- Closes the upper rear of a robot's body, 170 a year.
- Datum: the body's centre and the floor; y points forward.
- The cover below ends at 654 mm, 226 mm to each side and 247 mm behind the centre.
- On the right, the front hood meets it at y = -163; on the left, the side of a tower stands there, at about y = -160. That hood's roof runs on over this piece as a lid, 180 mm to each side and back to y = -226, with 50 mm corners.
- A depth camera, 64 x 24 mm, looks out rearward and 25 degrees down. The middle of its front is at y = -233, 840 mm up. It needs a clear view through a bezel that measures 62 x 20 mm from straight behind.
- Flame-retardant, in the body's colour; wiped daily.

The camera decides the shape. In the plain rear wall it would look out at a slant, and the opening would have to be taller than the view. So the wall has a recess. Its floor slopes inward going up, to 24 mm deep at about 806 mm. Its upper end then slopes back out at 25 degrees, square to the camera's line of sight, and the slot is cut there.

From straight behind, the slot is 63.6 x 21.6 mm, which leaves 0.8 mm all round the bezel. It is cut level, as the bezel's walls run, so along the slope it is nearly 24 mm high. The recess runs out to nothing at its lower end, so dirt doesn't collect in it. Its flanks open wide and its rim has a 12 mm radius, so the sheet draws into it without folds.

I form it face up from 3 mm flame-retardant ABS, recess included, on one low-cost tool. The sheet thins as it draws, so the sides come out thinner than the model's 3 mm. A router then clears the top for the lid, with a 1 mm seam.

The model, in CadQuery:

```python
"""Rear hood."""

import math
import cadquery as cq

WALL = 3  # formed ABS
GAP = 0.8  # all round whatever sits in a formed cover's opening
SEAM = 1
SPLIT_Y = -163  # seam between front and rear covers
SIDE_CROWN, REAR_CROWN, HOOD_CROWN = 2.5, 4, 21  # degrees at which each crowned side ends
HOOD = ((656, 226, 287, -247, 30, 88), (1008, 202, 189, -250, 52, 72))
ROOF_Y, ROOF_Z, ROOF_R, ROOF_R_ACROSS, ROOF_EDGE_R = 140, 977, 1080, 2000, 38
LID_HALF, LID_REAR, LID_R = 180, -226, 50
SCOOP_TOP, SCOOP_KNEE, SCOOP_END, SCOOP_DEEP, SCOOP_HALF, SCOOP_RIM_R = 854, 806, 668, 24, 122, 12
SLOT = (840, 62, 20, 3.5)


def sin(a):
    return math.sin(math.radians(a))


def cos(a):
    return math.cos(math.radians(a))


def tan(a):
    return math.tan(math.radians(a))


def outline(sketch, corners):
    """A closed wire on a workplane through corners (x, y) or (x, y, radius)."""
    points, ends = [cq.Vector(c[0], c[1]) for c in corners], []
    for k, c in enumerate(corners):
        p = points[k]
        a, b = (points[k - 1] - p).normalized(), (points[(k + 1) % len(points)] - p).normalized()
        r, half = (c[2] if len(c) > 2 else 0), math.degrees(a.getAngle(b)) / 2
        ends.append((p + a * (r / tan(half)), p + (a + b).normalized() * (r / sin(half) - r), p + b * (r / tan(half))) if r else (p, None, p))
    sketch = sketch.moveTo(ends[-1][2].x, ends[-1][2].y)
    for k, (start, mid, end) in enumerate(ends):
        if (start - ends[k - 1][2]).Length > 1e-5:
            sketch = sketch.lineTo(start.x, start.y)
        if mid is not None:
            sketch = sketch.threePointArc((mid.x, mid.y), (end.x, end.y))
    return sketch.close()


def plan_at(z):
    f = (z - HOOD[0][0]) / (HOOD[1][0] - HOOD[0][0])
    return [a + (b - a) * f for a, b in zip(*HOOD)][1:]


def plan_corners(z, inset=0):
    """Eight tangent arcs, anticlockwise from the middle of the left side: four crowned sides and four corners."""
    half, front, rear, rf, rr = plan_at(z)
    slant = math.hypot(1, (HOOD[1][2] - HOOD[0][2]) / (HOOD[1][0] - HOOD[0][0]))
    half, ends = half - inset, []
    for reach, r, a in ((front - inset * slant, rf - inset, HOOD_CROWN), (-rear - inset, rr - inset, REAR_CROWN)):
        x = half - r * cos(SIDE_CROWN) + r * sin(a)
        y, leg = reach - x * tan(a / 2), r * tan((90 - a - SIDE_CROWN) / 2)
        ends.append(((0, y + x * tan(a), x / sin(a)), (x + leg * cos(a), y - leg * sin(a), r), y - r * cos(a) + r * sin(SIDE_CROWN)))
    (nose, (fx, fy, fr), y1), (tail, (bx, by, br), y0) = ends
    side = (half + (y1 + y0) / 2 * tan(SIDE_CROWN), (y1 - y0) / 2, (y1 + y0) / 2 / sin(SIDE_CROWN))
    return [(-side[0], *side[1:]), (-bx, -by, br), (0, -tail[1], tail[2]), (bx, -by, br), side, (fx, fy, fr), nose, (-fx, fy, fr)]


def lofted(inset, z0, z1):
    wires = [outline(cq.Workplane("XY", origin=(0, 0, z)), plan_corners(z, inset)).val() for z in (z0, z1)]
    return cq.Workplane(obj=cq.Solid.makeLoft(wires, True))


def scoop(inset):
    """The recess in the hood's rear: its floor runs out downward."""
    rear = HOOD[0][3]
    slope = math.degrees(math.atan2(SCOOP_DEEP, SCOOP_KNEE - SCOOP_END))
    floor = cq.Plane(origin=(0, rear, SCOOP_END), xDir=(1, 0, 0), normal=(0, -cos(slope), sin(slope)))
    flank, high = 55, (SCOOP_KNEE - SCOOP_END) / cos(slope)
    wires = []
    for out in (0, 45):
        grow = out * tan(flank) + inset * tan((90 - flank) / 2)
        half = SCOOP_HALF - SCOOP_DEEP * tan(flank) + grow
        corners = [(-half - 40, -60), (half + 40, -60), (half - 4, high + grow, 14 + grow), (4 - half, high + grow, 14 + grow)]
        wires.append(outline(cq.Workplane(floor).workplane(offset=out - inset), corners).val())
    return (
        cq.Workplane(obj=cq.Solid.makeLoft(wires, True))
        .faces(cq.selectors.DirectionMinMaxSelector(floor.zDir, directionMax=False))
        .edges()
        .fillet(10 + inset)
    )


def hood_form(inset=0, below=0):
    r, spindle_z = ROOF_R - inset, ROOF_Z - ROOF_R_ACROSS

    def roof_z(y):
        return ROOF_Z - ROOF_R + math.sqrt(r**2 - (y - ROOF_Y) ** 2)

    roof = (
        cq.Workplane("YZ")
        .moveTo(-400, ROOF_Z - 500)
        .lineTo(400, ROOF_Z - 500)
        .lineTo(400, roof_z(400))
        .threePointArc((ROOF_Y, roof_z(ROOF_Y)), (-400, roof_z(-400)))
        .close()
        .revolve(24, (0, spindle_z), (1, spindle_z))
        .rotate((0, 0, spindle_z), (0, 1, spindle_z), -12)
    )
    return (
        lofted(inset, HOOD[0][0] - below, HOOD[1][0])
        .intersect(roof)
        .faces(">Z")
        .edges()
        .fillet(ROOF_EDGE_R - inset)
    )


def rear_hood_form(inset=0, below=0):
    form = hood_form(inset, below).cut(scoop(inset))
    # the scoop's rim is the only opening within a face
    rim = [e for f in form.faces().vals() for w in f.innerWires() for e in w.Edges()]
    return form.newObject(rim).fillet(SCOOP_RIM_R - inset)


FAR = 2100


def hood_edge(grow=0):
    """The roof runs on over the rear hood as a lid: this is its edge, and the seam to the right side."""
    half, rear, y = LID_HALF + grow, LID_REAR - grow, SPLIT_Y + SEAM / 2 - 0.99 * grow
    return [(-half, rear, LID_R + grow), (half, rear, LID_R + grow), (half, y, 11 - grow), (260, y)]


behind = cq.Workplane("XY", origin=(-FAR, -FAR, -FAR)).box(
    2 * FAR, FAR + SPLIT_Y - SEAM / 2, 2 * FAR, centered=False
)

lid = outline(
    cq.Workplane("XY", origin=(0, 0, SCOOP_TOP + 20)),
    [(-LID_HALF - SEAM, SPLIT_Y + 20), *hood_edge(SEAM), (300, 0)],
).extrude(100)

slot_z, slot_w, slot_h, slot_r = SLOT
slot = (
    cq.Workplane("XZ", origin=(0, -200, slot_z))
    .rect(slot_w + 2 * GAP, slot_h + 2 * GAP)
    .extrude(120)
    .edges("|Y")
    .fillet(slot_r + GAP)
)

hood = (
    rear_hood_form()
    .cut(rear_hood_form(WALL, 5))
    .intersect(behind)
    .cut(lid)
    .cut(slot)
)

result = hood
```
